- Joins forearm to upper arm in a toy robot: the forearm bends 90° about a cross axis and swivels all round about an upright one.
- Datum: the bend axis, x along it, z up.
- Forearm (ABS): a 6 mm peg with a bead 0.24 mm proud near its free end. The peg's plain length is x 2.1 to -1.8. Two stop faces lie 4.1 mm from the axis, square to each other.
- Upper arm (ABS): a floor from z 8.67 to 11.67 at the stem, with a slot 5.7 mm wide, open to one side and closed later by a cover. The cover's tongue reaches 0.11 mm into a 5.5 mm stem that lies against the slot's end. Above the floor there is room 8.6 mm across, up to z 14.
- Both motions must hold a pose: 0.003 N m.
- 67 N pull in any direction. If forced off the peg, the forearm must go back on.
- 400,000 a year.

Two joints meet in one small piece, and both rub on ABS. Acetal suits that: it is springy, slides well and moulds in one shot, parted through the stem.

**Eye.** It is 4 mm thick and 5.3 mm in outer radius. A slit of about 1.1 mm runs up through it from below, to z 6.5, so the two halves can spring. Each half is bored 0.1 mm inward, which makes the hole 5.8 mm across on the 6 mm peg. That grip is the brake, and the same spring lets the bead pass.

Under a 67 N downward pull each half carries 34 N. With the force at the slit, the lever is 3.5 mm: 34 × 3.5 / (4 × 2.4² / 6) = 31 MPa in bending, plus 34 / 9.6 = 3.5 in tension, about half of acetal's yield. A pull along y is worse, since one half carries all of it. At the slit's root, 6 mm above the axis, that half is 3.45 mm wide: 67 × 6 / (4 × 3.45² / 6) = 51 MPa, about three quarters of yield.

**Neck.** It is 8 mm wide, so its flat sides meet the forearm's stops with 0.1 mm to spare.

**Stem.** 5.5 mm across, it drops sideways into the slot. The 8 mm flange, 1.5 mm thick, keeps it there. The cover's tongue presses the stem against the slot's end, and that brakes the swivel.

CAD program (CadQuery, mm):

```python
"""Elbow link."""

import math
import cadquery as cq

WALL = 1.5
FINE = 0.6
LEAD = 0.3
PLAY = 0.1
SLIT = 1.1  # beside a moulded spring
POST_D, POST_FLANGE_D = 5.5, 8  # the swivel's stem and its flange
ELBOW_GRIP = 0.1
ELBOW_Z = 31
ELBOW_T, ELBOW_EYE_R, ELBOW_NECK, STEM_SEAT, ELBOW_SLIT_END = 4, 5.3, 4, 3, 6.5
ELBOW_PEG_D = 6
ARM_Z = 39.6


def lean(depth, draft=FINE):
    return abs(depth) * math.tan(math.radians(draft))


def jaw_slit(mouth, root):
    """The slit between two jaws, with a round root."""
    r = SLIT / 2
    wide = r + lean(root - mouth)
    return (
        cq.Workplane("YZ")
        .moveTo(-wide, mouth)
        .lineTo(-r, root - r)
        .threePointArc((0, root), (r, root - r))
        .lineTo(wide, mouth)
        .close()
        .extrude(ELBOW_T / 2, both=True)
    )


def flanged_post(root, floor):
    """An upright journal; its flange stands just off the floor that keeps it in."""
    foot = floor + 1.5 * PLAY
    return (
        cq.Workplane("XY", origin=(0, 0, root))
        .circle(POST_D / 2)
        .extrude(foot - root)
        .faces(">Z")
        .workplane()
        .circle(POST_FLANGE_D / 2)
        .extrude(WALL)
    )


def make_elbow_link():
    """A flanged stem for the forearm's swivel, over the slit eye that snaps onto the elbow's peg and grips it."""
    top = ARM_Z - ELBOW_Z
    r, half = ELBOW_PEG_D / 2, ELBOW_T / 2
    shoulder = math.sqrt(ELBOW_EYE_R ** 2 - ELBOW_NECK ** 2)
    link = (
        cq.Workplane("YZ")
        .moveTo(ELBOW_NECK, shoulder)
        .lineTo(ELBOW_NECK, top + PLAY / 2)
        .lineTo(-ELBOW_NECK, top + PLAY / 2)
        .lineTo(-ELBOW_NECK, shoulder)
        .threePointArc((0, -ELBOW_EYE_R), (ELBOW_NECK, shoulder))
        .close()
        .extrude(half, both=True)
        .union(flanged_post(top + PLAY / 2, top + STEM_SEAT))
    )
    for s in (1, -1):
        side = cq.Workplane("XY").box(ELBOW_T, ELBOW_PEG_D, 2 * ELBOW_PEG_D).translate((0, s * ELBOW_PEG_D / 2, 0))
        bore = (
            cq.Workplane("XZ", origin=(0, -s * ELBOW_GRIP, 0))
            .polyline([
                (-half, 0),
                (-half, r + LEAD),
                (-half + LEAD, r),
                (half - LEAD, r),
                (half, r + LEAD),
                (half, 0),
            ])
            .close()
            .revolve(360, (0, 0, 0), (1, 0, 0))
            .intersect(side)
        )
        link = link.cut(bore)
    return link.cut(jaw_slit(-ELBOW_EYE_R, ELBOW_SLIT_END))


result = make_elbow_link()
```
